Needed 2 million times a year, this open-ended cup holds 800 µL of sample above a filter disc while a centrifuge spins it at 10,000 × g, at 4 to 40 °C, with water or acetonitrile. Heights count from the sole of the polypropylene base that closes it below: the base has a 7.3 mm bore with a 0.25 mm lead-in, its floor at 1.5 mm and its rim at 3.1 mm, and the cup must join it for good, tightly, and pinch a disc of 7.02 × 0.15 mm on the floor's flat land, from 6.0 to 7.0 mm across. The cup hangs with 150 N on a collecting tube's rim at 19.2 mm, whose bore is 9.4 mm, opening to 9.6 at the rim and narrowing to 9.0 at the sole, and lets the tube's air escape; its mouth, at 24 mm, takes a plug 3.1 mm long with a 9.55 mm lip.

The base is polypropylene, so the cup is too: the two can be welded without glue. It is injection moulded with a straight pull, narrowing only downwards.

The spigot is 7.7 mm across, 0.2 mm a side over the base's bore. Ultrasound melts that excess over 0.7 mm of height until the spigot's end lands on the disc. The shoulder stays 0.15 mm clear of the base's rim, so only a ridge 0.05 mm high sets the pinch.

A 9.2 mm pilot centres the cup in the tube. The step above it has a seat of about 15.6 mm², so 150 N gives 9.6 MPa. Three grooves across the step let air out.

The mouth's bore is 9.4 mm, 0.15 under the plug's lip. Below the plug, 843 µL fit. The barrel's wall grows from about 0.61 to 0.66 mm towards the bottom, where 1.6 MPa causes 8.5 MPa of hoop stress. The gate is at the flange's edge, over a collar rib that leads the melt down.

The model, in FreeCAD:

```python
"""Insert. The sample cup, open at both ends. Origin: the middle of the base's sole."""

import math
import FreeCAD as App
import Part
from FreeCAD import Vector

MOUTH_D = 9.4
LEAD_IN_W, LEAD_IN_H = 0.1, 0.5
FLANGE_D = 13
EDGE_R, ROOT_R = 0.25, 0.2
DRAFT = 0.5  # degrees, on the collar, its ribs and the spigot's bore
INSERT_L = 24
RIM_T = 0.8
COLLAR_D, COLLAR_L, STEP_R = 10.8, 4.8, 0.1
RIBS, RIB_W, RIB_H = 3, 0.9, 0.25
BARREL_D, BARREL_END_D = 9, 8.4
BORE_D, BORE_END_D = 7.9, 7.1  # the wall grows with the sample's pressure
PILOT_D, PILOT_L = MOUTH_D - 0.2, 1  # centres the step on the receiver's rim
FUNNEL_FROM, FUNNEL_TO = 3.7, 4.3  # 840 uL fit below the plug
VENT_W, VENT_DEPTH = 0.8, 0.2
BASE_H = 3.1
SEAT_D = 7.3
FLOOR_Z = 1.5
MEMBRANE_T = 0.15
SPIGOT_Z, SPIGOT_BORE, SPIGOT_FUNNEL = FLOOR_Z + MEMBRANE_T, 6, 0.7
SPIGOT_TIP_D, SPIGOT_TIP_L, SPIGOT_TAPER = SEAT_D - 0.1, 0.45, 0.15  # finds the seat, and leaves room for the weld's flash
SHEAR_D, SHEAR_RAMP = SEAT_D + 0.4, 0.25  # shear joint as moulded: what is over the seat melts
PINCH_D, PINCH_W, PINCH_H = 6.5, 0.25, 0.05
SEAM = 0.15  # the barrel's shoulder stays clear of the base's rim

Z_AXIS = Vector(0, 0, 1)


def tan(degrees):
    return math.tan(math.radians(degrees))


def rounded_wire(points, radii):
    """Closed outline through these (x, z) points, rounded at the corners that have a radius."""
    vectors = [Vector(x, 0, z) for x, z in points]
    corners = []
    for i, corner in enumerate(vectors):
        radius = radii.get(points[i])
        if radius is None:
            corners.append([corner])
            continue
        back = (vectors[i - 1] - corner).normalize()
        ahead = (vectors[(i + 1) % len(vectors)] - corner).normalize()
        half = back.getAngle(ahead) / 2
        setback = radius / math.tan(half)
        middle = corner + (back + ahead).normalize() * (radius / math.sin(half) - radius)
        corners.append([corner + back * setback, middle, corner + ahead * setback])
    edges = []
    for i, corner in enumerate(corners):
        edges.append(Part.LineSegment(corners[i - 1][-1], corner[0]).toShape())
        if len(corner) == 3:
            edges.append(Part.Arc(*corner).toShape())
    return Part.Wire(edges)


def revolved(wire):
    return Part.Face(wire).revolve(Vector(0, 0, 0), Z_AXIS, 360)


def polar(shape, count, start_angle=0):
    """Copies of the shape, evenly spaced around Z."""
    return [shape.rotated(Vector(0, 0, 0), Z_AXIS, start_angle + i * 360 / count) for i in range(count)]


def mouth(rim, depth):
    """Lead-in and sealing bore, from the rim down."""
    return [(MOUTH_D / 2 + LEAD_IN_W, rim), (MOUTH_D / 2, rim - LEAD_IN_H), (MOUTH_D / 2, rim - depth)]


def rib_section(z, growth):
    """Outline of a rib at this height, grown on all sides."""
    x, dx, dy = COLLAR_D / 2, RIB_H + growth, RIB_W / 2 + growth
    return Part.makePolygon([Vector(x - dx, -dy, z), Vector(x + dx, -dy, z), Vector(x + dx, dy, z),
                             Vector(x - dx, dy, z), Vector(x - dx, -dy, z)])


step_z, rim_z, shoulder_z, tip_z = INSERT_L - COLLAR_L, INSERT_L - RIM_T, BASE_H + SEAM, SPIGOT_Z + SPIGOT_TIP_L
step_edge, rim_edge = (COLLAR_D / 2, step_z), (FLANGE_D / 2, rim_z)
pilot_root, collar_root = (PILOT_D / 2, step_z), (COLLAR_D / 2 + (rim_z - step_z) * tan(DRAFT), rim_z)
bore = [*mouth(INSERT_L, FUNNEL_FROM), (BORE_D / 2, INSERT_L - FUNNEL_TO), (BORE_END_D / 2, shoulder_z + SPIGOT_FUNNEL),
        (SPIGOT_BORE / 2 + (shoulder_z - SPIGOT_Z) * tan(DRAFT), shoulder_z), (SPIGOT_BORE / 2, SPIGOT_Z)]
spigot = [(SPIGOT_TIP_D / 2 - SPIGOT_TAPER, SPIGOT_Z), (SPIGOT_TIP_D / 2, tip_z), (SHEAR_D / 2, tip_z + SHEAR_RAMP), (SHEAR_D / 2, shoulder_z)]

# Spigot, barrel, pilot, collar and flange; the step under the collar rests on the receiver's rim
wall = [*spigot, (BARREL_END_D / 2, shoulder_z), (BARREL_D / 2, step_z - 2 * PILOT_L), (PILOT_D / 2, step_z - PILOT_L),
        pilot_root, step_edge, collar_root, rim_edge, (FLANGE_D / 2, INSERT_L), *bore]
radii = {point: EDGE_R for point in [rim_edge, *bore[2:-1]]}
radii.update({pilot_root: ROOT_R, collar_root: ROOT_R})
radii.update({step_edge: STEP_R, spigot[-1]: STEP_R})
body = revolved(rounded_wire(wall, radii))

# Round ridge that pinches the membrane
inner = Vector((PINCH_D - PINCH_W) / 2, 0, SPIGOT_Z)
outer = Vector((PINCH_D + PINCH_W) / 2, 0, SPIGOT_Z)
crest = Vector(PINCH_D / 2, 0, SPIGOT_Z - PINCH_H)
ridge = revolved(Part.Wire([Part.Arc(inner, crest, outer).toShape(), Part.LineSegment(outer, inner).toShape()]))

# Ribs on the collar
rib = Part.makeLoft([rib_section(step_z, 0), rib_section(rim_z, (rim_z - step_z) * tan(DRAFT))], True, True)
body = body.fuse([ridge, *polar(rib, RIBS)]).removeSplitter()

# Grooves across the step let the receiver's air out
groove = Part.makeBox(COLLAR_D - MOUTH_D, VENT_W, 2 * VENT_DEPTH,
                      Vector(MOUTH_D / 2, -VENT_W / 2, step_z - VENT_DEPTH))
result = body.cut(polar(groove, RIBS, start_angle=180 / RIBS)).removeSplitter()
Part.show(result)
```
